This part joins a landing leg to the underside of a drone's right frame beam, at the rear. The datum is where the leg's axis meets that underside.
- Beam: flat underside, 30 mm wide, from 7 mm inboard of the datum to 23 mm outboard. Two M6 screws come down through it, 3 mm outboard of the datum and 36 mm fore and aft, and reach 10 mm below it.
- Leg: tube of 28 mm outside diameter. It leans 22.3 degrees aft from the beam's normal in side view, and 8 degrees outboard out of that plane.
- The tube's end lies 28 mm along the axis. It has 4.5 mm cross holes at 62 and 82 mm, square to the axis, running inboard to outboard.
- Load: 820 N upward at a foot 0.56 m below, 98 mm outboard and 93 mm aft.
- Mud, spray chemicals, hosing. The leg must be replaceable with hand tools.
- Quantity: 2,000 a year.

A compound angle between a flat seat and a round bore suits a casting, so I die-cast it in A380 and machine only the bore, the screw holes and a drain. It is powder-coated.

The bore is 28.1 mm and 68 mm deep, with a chamfered mouth. Two M4 countersunk screws cross the tube; they enter from outboard and thread into the inboard wall, so the unbolted socket comes off the leg with one key. The outside tapers by 1 degree to leave the die, and leaves a wall of 5 to 6.5 mm round the tube. Above the tube's end a second core hollows the neck and leaves a 4 mm floor, which avoids a thick lump.

The foot's load bends the neck with 820 x 0.135 = 111 N m. On about 4,300 mm3 that is 26 MPa, where A380 yields at 160. The flange is a long hexagon, 9.6 mm thick and tapped M6 right through.

The hollow neck's mouth reaches 10 mm past the beam's inboard edge, so spray and wash water run in, and without a drain about 17 ml would stand on the floor. A 5 mm hole lets it out through the forward wall, where the hollow is lowest. The hole lies 22 mm along the axis, so it dips 0.5 mm into the floor and leaves no sill. At the hole's edge the 26 MPa rises about threefold, to 78, still under half of yield.

The part in CadQuery (millimetres):

```python
"""Rear right leg socket. The origin is the brief's datum; z runs down the leg, x points outboard and y aft."""

from math import atan2, cos, hypot, radians, sin, tan
import cadquery as cq

FRAME_MIDDLE = (0, -5, 546)
FRAME_RISE = 9.5  # the frame climbs toward the tail
CLEAR = {3: 3.4, 4: 4.5, 5: 5.5, 6: 6.6, 8: 8.4}
FRAME = cq.Location(FRAME_MIDDLE, (1, 0, 0), FRAME_RISE)
X = cq.Vector(1, 0, 0)
BEAM_H = 50
BEAM_TOP = BEAM_H / 2
LEG_D = 28
LEG_SPLAY = 8
LEG_TOP_X, LEG_TOP_Y = 157, 226  # under the side beam, in the frame
LEG_KNEES = [(-343, 143), (405, 264)]  # y and z where the straight shanks end
SOCKET_LONG, SOCKET_FLOOR, SOCKET_FLANGE, SOCKET_BOLT_X, SOCKET_BOLTS, SOCKET_SCREWS = 96, 28, 9.6, 160, 36, (62, 82)
SOCKET_DRAIN = (5, 22)  # diameter, and place along the socket: it dips 0.5 into the neck's floor


def spot(place, x=0, y=0, z=0):
    return cq.Vector(*(place * cq.Location((x, y, z))).toTuple()[0])


def shank(end, side=1):
    """Top and bottom of a leg's straight shank; end is 0 in front and 1 behind."""
    top = spot(FRAME, side * LEG_TOP_X, (2 * end - 1) * LEG_TOP_Y, -BEAM_TOP)
    y, z = LEG_KNEES[end]
    return top, cq.Vector(top.x + side * hypot(y - top.y, z - top.z) * tan(radians(LEG_SPLAY)), y, z)


def shank_plane(end, side=1):
    """At the top of a shank: z runs down it, and x points outward."""
    top, knee = shank(end, side)
    down = (knee - top).normalized()
    return cq.Plane(top, X * side - down * (down.x * side), down)


def socket_seat(end, side):
    """The side beam's underside at the bolts, seen from a leg socket; its normal points down."""
    beam = FRAME * cq.Location((side * SOCKET_BOLT_X, (2 * end - 1) * LEG_TOP_Y, -BEAM_TOP))
    return cq.Plane(shank_plane(end, side).location.inverse * beam * cq.Location((0, 0, 0), (0, 1, 0), 180))


def socket_radius(z):
    return 21 - z * tan(radians(1))


def foot(by, r):
    """The flange's six-sided outline, moved outward, with its corners rounded by r."""
    y = SOCKET_BOLTS + 9
    slant = atan2(21 - 13, y)
    waist = 21 + by / cos(slant)
    tip = 13 + by * (1 - sin(slant)) / cos(slant)
    y += by
    points = [(tip, -y), (waist, 0), (tip, y), (-tip, y), (-waist, 0), (-tip, -y)]
    return cq.Sketch().polygon([*points, points[0]]).vertices().fillet(r)


def turn(profile):
    """Revolves a profile of (radius, height) about z."""
    return cq.Workplane("XZ").polyline(profile).close().revolve(360, (0, 0), (0, 1))


end = 1
side = -1
seat = socket_seat(end, side)

# the tapered socket and its flange, cut off at the seat
rise = seat.toLocalCoords(seat.origin + cq.Vector(0, 0, SOCKET_FLANGE / seat.zDir.z))
flange = cq.Workplane(seat).placeSketch(foot(1.5, 7), foot(1, 6.5).moved(cq.Location(rise))).loft(ruled=True)
socket = (
    turn([(0, -20), (socket_radius(-20), -20), (socket_radius(SOCKET_LONG), SOCKET_LONG), (0, SOCKET_LONG)])
    .union(flange)
    .cut(cq.Workplane(seat).circle(150).extrude(-80))
)

# the neck's hollow, and the leg's bore
neck_r = (LEG_D + 6.5) / 2
neck_top = SOCKET_FLOOR - 4
socket = socket.cut(
    turn([(0, -20), (neck_r, -20), (neck_r - (neck_top + 20) * tan(radians(1.5)), neck_top), (0, neck_top)])
).cut(
    turn([(0, SOCKET_FLOOR), (LEG_D / 2 + 0.05, SOCKET_FLOOR), (LEG_D / 2 + 0.05, SOCKET_LONG - 0.5), (LEG_D / 2 + 0.55, SOCKET_LONG), (0, SOCKET_LONG)])
)

# M6 threads through the flange
socket = socket.cut(
    cq.Workplane(seat).pushPoints([(0, -SOCKET_BOLTS), (0, SOCKET_BOLTS)]).circle(6 / 2).extrude(SOCKET_FLANGE + 2)
)

# M4 cross screws: countersunk on one side, threaded on the other
r, sink = CLEAR[4] / 2, 9 / 2
for z in SOCKET_SCREWS:
    x = socket_radius(z) - 0.2
    screw = (
        cq.Workplane("XZ")
        .polyline([(x + 2, z), (x + 2, z + sink), (x, z + sink), (x - (sink - r), z + r), (x - 10, z + r), (x - 10, z)])
        .close()
        .revolve(360, (x, z), (x - 1, z))
    )
    socket = socket.cut(screw)
socket = socket.cut(
    cq.Workplane("YZ", origin=(-LEG_D / 2 + 1, 0, 0)).pushPoints([(0, z) for z in SOCKET_SCREWS]).circle(4 / 2).extrude(-9)
)

# through the forward wall, where the neck's hollow is lowest
r, z = SOCKET_DRAIN[0] / 2, SOCKET_DRAIN[1]
y = -socket_radius(0)
drain = (
    cq.Workplane("YZ")
    .polyline([(y, z), (y, z + r), (y + 6, z + r), (y + 6 + r * tan(radians(31)), z)])
    .close()
    .revolve(360, (y, z), (y + 1, z))
)

result = socket.cut(drain)
```
